A fan and filter unit, 875 mm square, hangs through a workstation's roof between two rails. A bar is needed across the front of the opening and another across the rear, to back the roof sheet under the unit's foam seal.

- Rails: 40 mm square steel, inner faces 885 mm apart. The roof sheet lies on their tops.
- The roof's cut-out is 880 mm square; the seal lies on the sheet around it, 11 mm wide.
- The unit's side is 437.5 mm from its centre and needs about 5 mm to the rails and bars all round to go in.
- Seal pressure and a share of the unit's weight: up to 50 N on each bar.
- A 0.4 kg lamp hangs under the front bar on two M4 screws, 320 mm to each side of the middle.
- One design for both places; 80 a year.

The seal needs an even bed, so the bar must lie against the underside of the roof sheet for its full length. A 40 mm square tube welded between the rails does that, its top level with theirs. It is 885 mm long, the rails' spacing. Set with its inner face 442.5 mm from the unit's centre, it leaves the 5 mm asked for. Behind its rounded edge the tube is flat from 448.5 mm outwards, so it backs the outer 2.5 mm of the seal directly, and the sheet bridges the rest.

With 50 N at mid-span, a 4 mm wall bends about 0.03 mm, which a foam seal doesn't notice. The wall is that thick for the lamp: two M4 holes are tapped in the underside, 640 mm apart, with one diameter of thread. The rear bar has them too, so there is only one part to saw and drill. S235 welds to the rails.

The part in FreeCAD (millimetres):

```python
"""Filter bar. x runs from the workstation's left side, z from the floor, and y from the bar's own middle."""

import FreeCAD as App
import Part
from FreeCAD import Vector

W = 2050
H = 1630
T = 1.5  # the roof sheet, and the edges of the covers that lie on it
TUBE = 40
WALL = 4
HALF = TUBE / 2
Z_ROOF = H - 2 * T
Z_RAIL = Z_ROOF - TUBE
FILTER = 875
FILTER_FRAME = FILTER + TUBE + 10
FILTER_RAILS = [(W - FILTER_FRAME) / 2, (W + FILTER_FRAME) / 2]
LAMP_HOLES = 640


def about(middle, span):
    return [middle - span / 2, middle + span / 2]


def slab(start, length, size, r):
    """A bar along x from the middle of its end, with its long edges rounded."""
    width, height = size
    box = Part.makeBox(length, width, height, start - Vector(0, width / 2, height / 2))
    long_edges = [e for e in box.Edges if e.BoundBox.XLength > length / 2]
    return box.makeFillet(r, long_edges)


def drill(places, d, depth=18):
    return [Part.makeCylinder(d / 2, depth, place) for place in places]


def member(start, length, size, *holes):
    """A length of rectangular tube; holes are (places, diameter)."""
    tube = slab(start, length, size, 1.5 * WALL)
    tube = tube.cut(slab(start, length, [side - 2 * WALL for side in size], WALL / 2))
    for places, d in holes:
        tube = tube.cut(drill(places, d))
    return tube


SQUARE = (TUBE, TUBE)

lamp = [Vector(x, 0, Z_RAIL) for x in about(W / 2, LAMP_HOLES)]

result = member(Vector(FILTER_RAILS[0] + HALF, 0, Z_RAIL + HALF), FILTER_FRAME - TUBE, SQUARE, (lamp, 4))
Part.show(result)
```
